On a 350 kg tracked mower, each track beam hangs outside a 6 mm steel side wall. This piece braces the beam against the wall near the rear.

The datum is the corner where the beam's flat top meets the wall's outer face.

- The track's load acts 85 mm out from the wall. It reaches 3400 N when one track carries the machine, and is shared with a second brace 380 mm further forward.
- Under the beam's top, an upright plate stands 40 to 46 mm out.
- Inside the wall, in line with this brace, a 3 mm cross wall starts 61 mm above the datum and runs on upward.
- A round drive flange of 62 mm radius sits on the wall. Its centre is 131 mm up and 70 mm behind the brace's middle.
- All these neighbours are weldable steel, and the whole is painted afterwards.
- 600 are needed a year.

If the brace ended low on the wall, it would push on bare 6 mm plate and bend it. So it is 110 mm high, and overlaps the cross wall inside by 49 mm. The load then passes through the wall into a sheet that lies in its own plane.

The foot reaches 55 mm out from the wall, 9 mm past the beam's upright plate, so that plate's load enters the brace directly.

It is a flat triangle of 6 mm S355, laser cut and tumbled. Half of the 290 N m moment on the 102 mm of edge that touches the wall gives about 14 N/mm², so 6 mm is ample, and it matches the plates it joins. The inner corner is cut back by 8 mm to clear the weld between beam and wall. Both tips end 8 mm wide, because a sharp tip would burn away in welding. The top corner stays about 8 mm clear of the drive flange.

CAD program (CadQuery, mm):

```python
"""Rear gusset, drawn flat from the datum corner: x runs out from the wall, y up it, and z through the plate.

In the constants, y is forward and z up on the mower."""

import cadquery as cq

PLATE = 6  # frame plates
GUSSET_W = 55

high = 110  # height of this brace, in line with the cross wall

result = (
    cq.Workplane("XY")
    .polyline([(8, 0), (GUSSET_W, 0), (GUSSET_W, 8), (8, high), (0, high), (0, 8)])
    .close()
    .extrude(PLATE)
)
```
